- Outer half of a toy robot's right upper arm; it alone carries the elbow. Armour styling.
- Datum: shoulder axis on the seam plane, arm hanging; y rearward, z up, "out" from the seam.
- Inner half: 2.3 mm screws arrive at (-7, -22) and (-12.2, -8.6).
- Elbow axis (0, -43). Journals 14.6 across: a crank's, 3.8 to 5.8 out, and the forearm's, from 6 out; room for a bearing to 12 out. The crank's plate turns 1.8 to 3.8 out: radius 8.6, but 10.2 behind, round the link's pin. The forearm's edge sweeps at radius 13.2.
- A link, outer face 1.5 out, runs 5.7 to 7 behind the centre line and must stay on its pins.
- The shoulder post's face, 1.3 inside the seam, must not creep outward.
- Lamp lens centred on the seam, facing forward and 11° up: 14 across, flange 16.4 x 1.2, 18 from the shoulder axis. Its key, 1.6 wide, lies astride the seam at the bottom, reaches 1.2 behind the flange and ends 7.5 from the lens's axis.
- Load: 30 N sideways at the fist, 54 forward of the elbow. 100,000 a year.

The sideways pull puts 30 x 54 = 1,620 N mm on the elbow, and only this half can take it. I give the elbow a round neck, 18 mm across, with a 14.8 mm bore about 7 mm long, in which both journals run.

The lower arm is shallow there, so a 1.8 mm rib ties the neck to the deeper biceps. It passes the crank's plate with 0.3 mm to spare. Its keel reaches 3 mm past the seam into the other half, which makes the rib deeper where it bends. Whether it bears the full 30 N is to be tested.

Two more ribs replace clips. One runs along the link, 0.2 mm off its face. The other is 1.2 mm thick, passes the seam by 1.1 mm and stops 0.2 mm short of the shoulder post.

The lamp's flange lies in half a groove, and closing the arm traps it. The whole is an ABS moulding with 1.6 mm walls that draws straight off the seam. Shoulder dome, hoses and knob are styling.

The model, in FreeCAD:

```python
"""Right upper arm outer. X here is the brief's y, and Y its z. The left arm's half is drawn toward +Z and mirrored at the end, so out is -Z.
Values such as ARM_SEAM and ARM_LINK_X count sideways from the robot's middle."""

import math
import FreeCAD as App
import Part
from FreeCAD import Vector


def polar(radius, degrees, about=(0, 0)):
    return about[0] + radius * math.cos(math.radians(degrees)), about[1] + radius * math.sin(math.radians(degrees))


def lean(height, degrees):
    return height * math.tan(math.radians(degrees))


def oblong(u0, u1, v0, v1):
    return [(u0, v0), (u1, v0), (u1, v1), (u0, v1)]


ORIGIN, UP = Vector(0, 0, 0), Vector(0, 0, 1)
WALL = 1.6
DRAFT = 1.5
CORE_DRAFT = 0.6  # bosses, ribs and wells
BELOW = -1  # bodies start this far under the seam
PLAY = 0.2  # on the diameter, in running fits
PILOT = 1.8
BOSS_D, SPIGOT = 4.4, 1.2  # the boss runs on past the seam and centres the other half
ARM_SEAM, UPPER_ARM = 54, 43
PAULDRON_AT, PAULDRON_R, PAULDRON_HIGH = (0, -2), 20.5, 21
PAULDRON_CUT = [(-26, 24), (26, 24), (26, -13), (14.4, -12), (13, -4.5), (-7, -4.5), (-8.5, -9), (-13.5, -15), (-13.5, -26), (-26, -26)]
BICEPS = [(-14.5, 1), (-14.5, -27), (12, -27), (15, -20), (15, 1)]
BICEPS_HIGH = 13
HOSE_PLATE = ([(-12, 0.5), (-12, -26.5), (10.5, -26.5), (10.5, 0.5)], [  # outline, and three corners of each facet
    [(-8, 0, 18.3), (-8, -23, 16.4), (8, -23, 16.4)],
    [(-11.5, -26, 10), (-8, -23, 16.4), (8, -23, 16.4)],
    [(-11.5, -26, 10), (-8, 0, 18.3), (-8, -23, 16.4)],
    [(-12, 0.5, 0), (-11.5, -26, 10), (-8, 0, 18.3)],
    [(10.5, 0.5, 0), (10, -26, 10), (8, 0, 18.3)],
])
ARM_HOSES_Y, ARM_HOSE_D, ARM_HOSE_Z = (-4, 4), 4.4, (-8, -10.3, -12.6, -14.9, -17.2, -19.5)
SHOULDER_KNOB = [(0, -5), (7.2, -4.4), (7.2, -2.2), (6, -2), (6, 3.6), (7, 3.9), (6.6, 6), (4.5, 7.8), (0, 8.5)]
SHOULDER_KNOB_HIGH, SHOULDER_KNOB_RIB = 16.8, oblong(-0.7, 0.7, -2.6, 4.4)
LAMP_ANGLE, LAMP_R, LAMP_D, LAMP_RING = 169, 21.5, 14, 21  # the shoulder lens faces forward and a little up
LAMP_AT = 18
LAMP_FLANGE = 1.2
ELBOW_R, ELBOW_HIGH = 12.5, 5.6
ELBOW_NECK = [(-11, -43), (-11, -21), (14, -21), (12, -43)]
ARM_SCREWS = [(-7, -22), (-12.2, -8.6)]
ELBOW_HUB, ELBOW_END, ELBOW_PLATE_R = 14.6, 65, 8.6  # the crank's hub and the forearm's tube run in the upper arm, and the crank's plate keeps them there
CRANK_T = 2
ARM_LINK_X = (53, 55.5)
LINK_GUIDE, LINK_GUIDE_Z = (4.6, 5.9), (-34.6, -6.8)  # a rib of each half runs along the link, up to the eye that could slip off toward it
ARM_RIB_ANGLE, ARM_RIB_GAP, ARM_RIB_T, ARM_RIB_ENDS = 65, 0.3, 1.8, (-7, 24)  # the rib from elbow to biceps passes the elbow crank's plate at a tangent; lengths count from there
ARM_RIB_KEEL, ARM_RIB_RAMPS = 3, (1.5, 9, 20)  # how far it passes the seam, and where it starts to rise, runs level and falls
POST_HEAD = 9.4


def shrunk(outline, by):
    """The outline with every side moved inward."""
    corners = [complex(*p) for p in outline]
    way = math.copysign(1, sum((a.conjugate() * b).imag for a, b in zip(corners, corners[1:] + corners[:1])))
    moved = []
    for before, here, after in zip(corners[-1:] + corners[:-1], corners, corners[1:] + corners[:1]):
        n, m = (1j * way * side / abs(side) for side in (here - before, after - here))
        point = here + by * (n + m) / (1 + (n.conjugate() * m).real)
        moved.append((point.real, point.imag))
    return moved


def polygon(points):
    corners = [Vector(*p) for p in points]
    return Part.Face(Part.makePolygon(corners + corners[:1]))


def stacked(rings):
    """A flat-sided solid through rings of matching corners."""
    sides = [(a[k - 1], a[k], b[k], b[k - 1]) for a, b in zip(rings, rings[1:]) for k in range(len(a))]
    return Part.makeSolid(Part.makeShell([polygon(corners) for corners in (rings[0], *sides, rings[-1])]))


def pad(outline, top, base=BELOW, draft=DRAFT, bevel=0, wall=0):
    """A drafted extrusion of a polygon."""
    top, start = top - wall, max(base, 0)
    levels = [(base, 0), (top - bevel, 0), (top, bevel)] if bevel else [(base, 0), (top, 0)]
    return stacked([[(*p, z) for p in shrunk(outline, wall + edge + lean(z - start, draft))] for z, edge in levels])


def post(at, d, start, end, draft=0):
    """A round post or hole along Z, d across at its start; with draft it narrows toward its end."""
    length = abs(end - start)
    low, high = d / 2, d / 2 - lean(length, draft)
    if end < start:
        low, high = high, low
    base = Vector(*at, min(start, end))
    body = Part.makeCone(low, high, length, base) if draft else Part.makeCylinder(d / 2, length, base)
    return body.rotated(base, UP, math.degrees(math.atan2(0.6, 0.8)))


def facing(at, axis):
    """Placement whose z runs along a level axis, and its x down."""
    down = Vector(0, 0, -1)
    return App.Placement(at, App.Rotation(down, axis.cross(down), axis, "ZXY"))


def turned(profile, at=App.Placement()):
    """A body of revolution about the placement's z from (radius, height) corners."""
    face = polygon([(r, 0, h) for r, h in profile])
    return Part.makeSolid(face.revolve(ORIGIN, UP, 360)).transformed(at.toMatrix())


def facets(outline, roofs, wall=0):
    """A convex block of armour: its outline on the seam, drafted up to the facets of its crown."""
    block = pad(outline, 24, wall=wall)
    for corners in roofs:
        a, b, c = (Vector(*p) for p in corners)
        normal = (b - a).cross(c - a)
        if normal.z < 0:
            normal = normal * -1
        normal.normalize()
        outside = Part.makeBox(160, 160, 80, Vector(-80, -80, 0))
        place = App.Placement(a - normal * wall, App.Rotation(UP, normal))
        block = block.cut(outside.transformed(place.toMatrix()))
    return block


def ball(at, radius):
    return Part.makeSphere(radius).transformed(facing(Vector(*at), Vector(0.6, 0.8, 0)).toMatrix())


def screw_bosses(places, height=45):
    """Bosses that hang from the wall of the half which the screws bite into."""
    return [post(at, BOSS_D, 0, height, -CORE_DRAFT) for at in places]


def screw_spigots(places):
    return [post(at, BOSS_D, 0, -SPIGOT, DRAFT).cut(post(at, PILOT + 0.06, BELOW - 1, 1, CORE_DRAFT)) for at in places]


def pilots(places, depths):
    return [post(at, PILOT + 0.06, BELOW - 1, depth, CORE_DRAFT) for at, depth in zip(places, depths)]


def half_shell(skin, room, pegs):
    """A moulded half: its outer body less the room inside, cut off at the seam, with the pegs that pass the seam."""
    shell = skin.cut(room).common(Part.makeBox(200, 200, 100, Vector(-100, -100, 0)))
    return shell.fuse(pegs).removeSplitter()


def lamp_axis():
    """Placement whose z runs from the shoulder axis out through the shoulder lens."""
    return facing(ORIGIN, Vector(*polar(1, LAMP_ANGLE), 0))


def lamp_turn(body):
    """Turns a body drawn toward +Y to the shoulder lens."""
    return body.rotated(ORIGIN, UP, LAMP_ANGLE - 90)


def pauldron(wall):
    middle = Vector(0, 0, BELOW)
    top = Vector(0, 0, PAULDRON_HIGH - wall)
    rim = Vector(PAULDRON_R - wall, 0, BELOW)
    arc = Part.ArcOfEllipse(Part.Ellipse(top, rim, middle), 0, math.pi / 2).toShape()
    face = Part.Face(Part.Wire([arc, Part.makeLine(rim, middle), Part.makeLine(middle, top)]))
    return Part.makeSolid(face.revolve(ORIGIN, UP, 360)).translated(Vector(*PAULDRON_AT, 0))


def upper_arm_body(wall):
    elbow = (0, -UPPER_ARM)
    limit = pad(PAULDRON_CUT, 30, -2, wall=wall).fuse(pad(oblong(-30, 30, -30, 30), 5 - wall, -3)).removeSplitter()
    arm = pauldron(wall).common(limit)
    arm = arm.fuse(facets(*HOSE_PLATE, wall)).removeSplitter()
    arm = arm.fuse(pad(BICEPS, BICEPS_HIGH, bevel=2.4 - wall / 2, wall=wall)).removeSplitter()
    arm = arm.fuse([pad(ELBOW_NECK, ELBOW_HIGH, wall=wall), post(elbow, 2 * (ELBOW_R - wall), BELOW, ELBOW_HIGH - wall, DRAFT)]).removeSplitter()
    lamp = turned([(0, 12), (LAMP_RING / 2 + 1 - wall, 12), (LAMP_RING / 2 - wall, LAMP_R - 3.5 - wall), (LAMP_RING / 2 - 1.6 - wall, LAMP_R - 0.6 - wall), (0, LAMP_R + 0.2 - wall)], lamp_axis())
    return arm.fuse(lamp).removeSplitter()


def upper_arm_skin():
    arm = upper_arm_body(0)
    knob = facing(Vector(0, 0, SHOULDER_KNOB_HIGH), Vector(0, 1, 0))
    arm = arm.fuse([turned(SHOULDER_KNOB, knob), pad(SHOULDER_KNOB_RIB, SHOULDER_KNOB_HIGH + 6.6, SHOULDER_KNOB_HIGH + 4)]).removeSplitter()
    arm = arm.fuse([ball((y, z, 16.9 + 0.083 * (z + 8) + 0.3), ARM_HOSE_D / 2) for y in ARM_HOSES_Y for z in ARM_HOSE_Z]).removeSplitter()
    arm = arm.fuse(post((0, -UPPER_ARM), ELBOW_HUB + 3.4, 3, ELBOW_END - ARM_SEAM, CORE_DRAFT)).removeSplitter()
    return arm.cut(post((0, -UPPER_ARM), ELBOW_HUB + PLAY, ELBOW_HIGH - WALL - 0.1, ELBOW_END + 1 - ARM_SEAM, -CORE_DRAFT))


def post_keeper():
    """A rib of the outer half that passes the seam and keeps the shoulder post in the arm."""
    return pad(oblong(-0.6, 0.6, 2.8, 30), 30, 0, -CORE_DRAFT), pad(oblong(-0.6, 0.6, 2.8, POST_HEAD / 2 + 0.5), 0, post_x() + CRANK_T + PLAY - ARM_SEAM, 0)


def elbow_rib():
    """The outer half alone carries the elbow: this rib ties its neck to the biceps, and its keel reaches into the inner half."""
    near, far = ELBOW_PLATE_R + ARM_RIB_GAP, ELBOW_PLATE_R + ARM_RIB_GAP + ARM_RIB_T
    (start, *level), slim = ARM_RIB_RAMPS, lean(ARM_RIB_KEEL, CORE_DRAFT)
    root = [(*corner, 0) for corner in oblong(start, ARM_RIB_ENDS[1], near, far)]
    keel = stacked([[(*corner, -ARM_RIB_KEEL) for corner in oblong(*level, near + slim, far - slim)], root])
    return [body.rotated(ORIGIN, UP, ARM_RIB_ANGLE).translated(Vector(0, -UPPER_ARM, 0)) for body in (pad(oblong(*ARM_RIB_ENDS, near, far), 20, 0, -CORE_DRAFT), keel)]


def arm_pegs():
    return [*screw_spigots(ARM_SCREWS), post_keeper()[1], elbow_rib()[1]]


def upper_arm_room():
    r, back, front = LAMP_D / 2 + 0.1, LAMP_AT - 0.1, LAMP_AT + LAMP_FLANGE + 0.1
    room = upper_arm_body(WALL)
    room = room.cut(lamp_turn(pad(oblong(-14, 14, LAMP_AT - 1.4, 30), 30, draft=-CORE_DRAFT)))
    room = room.fuse(turned([(0, 12), (r - 0.8, 12), (r - 0.8, back - 0.1), (r + LAMP_FLANGE, back), (r + LAMP_FLANGE, front), (r, front + 0.1), (r, LAMP_R + 0.3), (0, LAMP_R + 0.8)], lamp_axis())).removeSplitter()
    room = room.fuse(lamp_turn(pad(oblong(-LAMP_D / 2 - 0.7, LAMP_D / 2 + 0.7, LAMP_AT - 2, LAMP_AT + 0.2), 0.9))).removeSplitter()  # for the lens's key
    guide = abs(ARM_LINK_X[1] - ARM_SEAM) + PLAY
    room = room.cut(pad(oblong(*LINK_GUIDE, *LINK_GUIDE_Z), 20, guide, -CORE_DRAFT))  # keeps the link on its pins
    room = room.fuse([post((0, 0.5), 8, 10, SHOULDER_KNOB_HIGH + 3.5, 5), pad(oblong(-10.5, -5, -5.2, 0), 14.6, 9, 3)]).removeSplitter()
    room = room.cut(screw_bosses(ARM_SCREWS) + [post_keeper()[0], elbow_rib()[0]])
    return room.fuse(pilots(ARM_SCREWS, (11, 11))).removeSplitter()


def make_left_upper_arm_outer():
    return half_shell(upper_arm_skin(), upper_arm_room(), arm_pegs())


def post_x():
    """The inner face of the shoulder post's crank."""
    return ARM_LINK_X[0] - 0.3 - CRANK_T


result = make_left_upper_arm_outer().mirror(ORIGIN, UP)
Part.show(result)
```
